Two of a small quadcopter's four rotors turn clockwise, seen from above, and this is their propeller. The datum is the motor's top face, on its axis.

- The motor shaft is 1 mm across and stands out 5 mm. The propeller must hold on it without glue and never rub on the motor.
- Thrust is 0.15 N in hover and 0.18 N with an add-on, at about 24,500 to 27,500 rpm.
- The motor is rated at 0.9 mN m and peaks at 1.2.
- The nearest fixed part at the blades' height, the circuit board, is 31.9 mm from the axis.
- Pupils press it on by hand and must tell it from the anticlockwise type. The frame's arms carry one pip where a clockwise propeller belongs and two where an anticlockwise one does, and the propeller's marks must match.
- It is used indoors and gets knocked often. 20,000 are needed a year, from two-part tools.

Knocks rule out a brittle plastic, and the twisted blades call for a mould: injection-moulded PA6.

The span is 53 mm, which keeps the tips 5.4 mm from the board. The chord is widest, 5.3 mm, at radius 16 mm, where the blade stands at 14 degrees. That gives a pitch of 2π x 16 x tan 14° = 25 mm. Thrust and torque have still to be measured. Blade thickness falls from about 1 mm near the hub to 0.65 mm at the tip, and the edges are 0.3 mm so that they fill.

Three ribs, 0.2 mm wide, stand in the bore on a 0.9 mm circle. They crush on the 1 mm shaft, which grips without the force that a full tight bore would take. The bore is 4.5 mm deep and the shaft 5 mm long, so even pushed home the hub stays 0.5 mm off the motor.

One pip on each blade marks the clockwise type.

The part in build123d (millimetres):

```python
"""Propeller A. The origin is on the axis at the hub's lower face, which sits 0.6 mm above the motor's top face (0.5 mm if pushed home)."""

import math
from build123d import *

UP = (Align.CENTER, Align.CENTER, Align.MIN)
DOWN = (Align.CENTER, Align.CENTER, Align.MAX)
PIPS = {"A": 1, "B": 2}
PIP_D = 1.1
PIP_H = 0.25
PIP_PITCH = 2
PIP_BLADE = 5.5
HUB_D = 4.8
HUB_BAND = 2.7
HUB_H = 5.8
HUB_NECK_D = 3.2
HUB_TIP_D = 1.4
HUB_BORE, HUB_GRIP, HUB_RIB_W, HUB_BORE_DEPTH = 1.06, 0.9, 0.2, 4.5  # three narrow ribs crush on the 1 mm shaft and hold with 30 to 40 N
BLADE_Z = 2.2
BLADE_EDGE = 0.3  # blunt enough to fill
BLADE = [(1.2, 2.6, 7, 1.1), (4, 3.2, 17, 1), (8, 4.4, 20, 0.9), (12, 5.2, 17, 0.85), (16, 5.3, 14, 0.8), (20, 4.7, 11, 0.75),
         (23, 3.8, 10, 0.7), (25.3, 2.5, 9, 0.7), (26.5, 1.1, 9, 0.65)]


def pips(kind, height):
    """A row of pips along x, sunk into the face that they stand on."""
    with BuildPart() as part:
        with Locations((0, 0, height)), GridLocations(PIP_PITCH, 0, PIPS[kind], 1, align=(Align.MIN, Align.CENTER)):
            Cone(PIP_D / 2 + 0.1, PIP_D / 2 - 0.1, 2.4 * PIP_H, align=DOWN)
    return part.part


def blade_section(radius, chord, angle, thick, hand):
    """A cambered section with blunt edges. hand is 1 for a propeller that turns anticlockwise."""
    rise, edge = hand * chord / 2 * math.tan(math.radians(angle)), BLADE_EDGE / 2
    with BuildSketch(Plane.YZ.offset(radius).shift_origin((radius, 0, BLADE_Z))) as section:
        with BuildLine():
            back = ThreePointArc((-chord / 2, edge - rise), (0, thick - edge + 0.04), (chord / 2, edge + rise))
            face = ThreePointArc((chord / 2, rise - edge), (0, 0.04 - edge), (-chord / 2, -rise - edge))
            Line(back @ 1, face @ 0)
            Line(face @ 1, back @ 0)
        make_face()
    return section.sketch


kind = "A"
hand = -1

_, _, angle, thick = BLADE[1]
with BuildPart() as blade:
    loft([blade_section(*row, hand) for row in BLADE])
    with Locations(Pos(PIP_BLADE, 0, BLADE_Z) * Rot(hand * angle, 0, 0)):
        add(pips(kind, thick - BLADE_EDGE / 2 + PIP_H - 0.1))
with BuildPart() as part:
    with BuildSketch(Plane.XZ):
        with BuildLine():
            side = Polyline((HUB_TIP_D / 2, HUB_H), (0, HUB_H), (0, 0), (HUB_D / 2, 0), (HUB_D / 2, HUB_BAND), (HUB_NECK_D / 2, HUB_H - 0.9))
            RadiusArc(side @ 1, side @ 0, -1.2)
        make_face()
    revolve(axis=Axis.Z)
    with PolarLocations(0, 2):
        add(blade.part)
    with BuildSketch():
        Circle(HUB_BORE / 2)
        with PolarLocations(HUB_GRIP / 2, 3):
            Rectangle(HUB_BORE, HUB_RIB_W, align=(Align.MIN, Align.CENTER), mode=Mode.SUBTRACT)
    extrude(amount=HUB_BORE_DEPTH, mode=Mode.SUBTRACT)
    Cone(HUB_GRIP / 2 + 0.35, HUB_GRIP / 2 - 0.05, 0.4, align=UP, mode=Mode.SUBTRACT)

result = part.part
```
